Pull for a cabinet door; 2,000 a year.
- Datum: the door's front face, on the axis of a 4.5 mm hole through the door.
- An M4 screw comes through from behind and stands 9 mm proud of that face.
- The cabinet's top overhangs the door. The knob must not stand out past it, which leaves 23 mm ahead of the door.
- Fingers pull it against the door's closing spring, with up to 20 N.
- Someone may hang 150 N on it, downwards, at its outer end.
- Black, like the cabinet; handled daily in a heated room.

Fingers need a rim to hook behind, so the knob is a mushroom: a 28 mm head on an 8 mm neck. That leaves 10 mm of finger depth behind a rim that starts 15 mm off the door. It is 22 mm high, which keeps it under the overhang.

The neck is the weak section, since the M4 thread runs through it. With 150 N at the outer end, 15 mm beyond the neck, the stress is 2,250 N·mm / 47 mm³ = 48 MPa. Aluminium 6061-T6 yields at about 240 MPa. The foot widens to 14 mm to steady the knob on the door.

At 2,000 a year a casting die does not pay, so it is turned from bar and painted black. The head's back slopes and runs into the neck in a 7 mm radius, which a round-nosed tool can follow. The thread is 12 mm deep in a 14.5 mm hole, so the screw cannot bottom.

The model, in FreeCAD:

```python
"""Knob."""

import math

import FreeCAD as App
import Part
from FreeCAD import Vector

KNOB_D = 28
KNOB_H = 22
KNOB_RIM_Z = 17
KNOB_RIM_R = 2
KNOB_DOME_D, KNOB_STEP, KNOB_BASE_D, KNOB_BASE_H = 21, 0.8, 14, 1.5
KNOB_NECK_D, KNOB_NECK_Z, KNOB_COVE_R, KNOB_FLARE = 8, 7, 7, 70
KNOB_THREAD = 4
KNOB_TAP_DEPTH = 12
KNOB_DRILL = 3.3
KNOB_DRILL_DEPTH = 14.5


def arc_point(center, radius, angle):
    """The point of a circle at an angle in degrees."""
    a = math.radians(angle)
    return center + Vector(radius * math.cos(a), 0, radius * math.sin(a))


def knob_outline():
    """From the apex over the raised dome, the round rim and the waist to the base."""
    rim_x, ring_z = KNOB_D / 2 - KNOB_RIM_R, KNOB_RIM_Z + KNOB_RIM_R
    neck = Vector(KNOB_NECK_D / 2, 0, KNOB_NECK_Z)
    base = Vector(KNOB_BASE_D / 2, 0, KNOB_BASE_H)
    dome_x, dome_z = KNOB_DOME_D / 2, ring_z + KNOB_STEP
    drop = KNOB_H - dome_z
    dome_r = (dome_x**2 + drop**2) / (2 * drop)
    dome_angle = math.degrees(math.asin(dome_x / dome_r))
    dome_mid = arc_point(Vector(0, 0, KNOB_H - dome_r), dome_r, 90 - dome_angle / 2)
    rim = Vector(rim_x, 0, KNOB_RIM_Z)
    cove = neck + Vector(KNOB_COVE_R, 0, 0)

    # The lower waist arc leaves the neck vertically and ends at the base
    out, down = base.x - neck.x, neck.z - base.z
    waist_r = (out**2 + down**2) / (2 * out)
    waist_angle = math.degrees(math.asin(down / waist_r))
    waist_mid = arc_point(neck + Vector(waist_r, 0, 0), waist_r, 180 + waist_angle / 2)

    apex = Vector(0, 0, KNOB_H)
    dome_end = Vector(dome_x, 0, dome_z)
    step_end = Vector(dome_x + KNOB_STEP, 0, ring_z)
    rim_top = Vector(rim_x, 0, ring_z)
    rim_mid = arc_point(rim, KNOB_RIM_R, (90 - KNOB_FLARE) / 2)
    rim_end = arc_point(rim, KNOB_RIM_R, -KNOB_FLARE)
    cove_start = arc_point(cove, KNOB_COVE_R, 180 - KNOB_FLARE)
    cove_mid = arc_point(cove, KNOB_COVE_R, 180 - KNOB_FLARE / 2)
    corner = Vector(KNOB_BASE_D / 2, 0, 0)
    origin = Vector(0, 0, 0)

    curves = [
        Part.Arc(apex, dome_mid, dome_end),
        Part.LineSegment(dome_end, step_end),
        Part.LineSegment(step_end, rim_top),
        Part.Arc(rim_top, rim_mid, rim_end),
        Part.LineSegment(rim_end, cove_start),
        Part.Arc(cove_start, cove_mid, neck),
        Part.Arc(neck, waist_mid, base),
        Part.LineSegment(base, corner),
        Part.LineSegment(corner, origin),
        Part.LineSegment(origin, apex),
    ]
    return Part.Wire([curve.toShape() for curve in curves])


knob = Part.Face(knob_outline()).revolve(Vector(0, 0, 0), Vector(0, 0, 1), 360)

thread = Part.makeCylinder(KNOB_THREAD / 2, KNOB_TAP_DEPTH)
drill = Part.makeCylinder(KNOB_DRILL / 2, KNOB_DRILL_DEPTH)

result = knob.cut(thread).cut(drill)
Part.show(result)
```
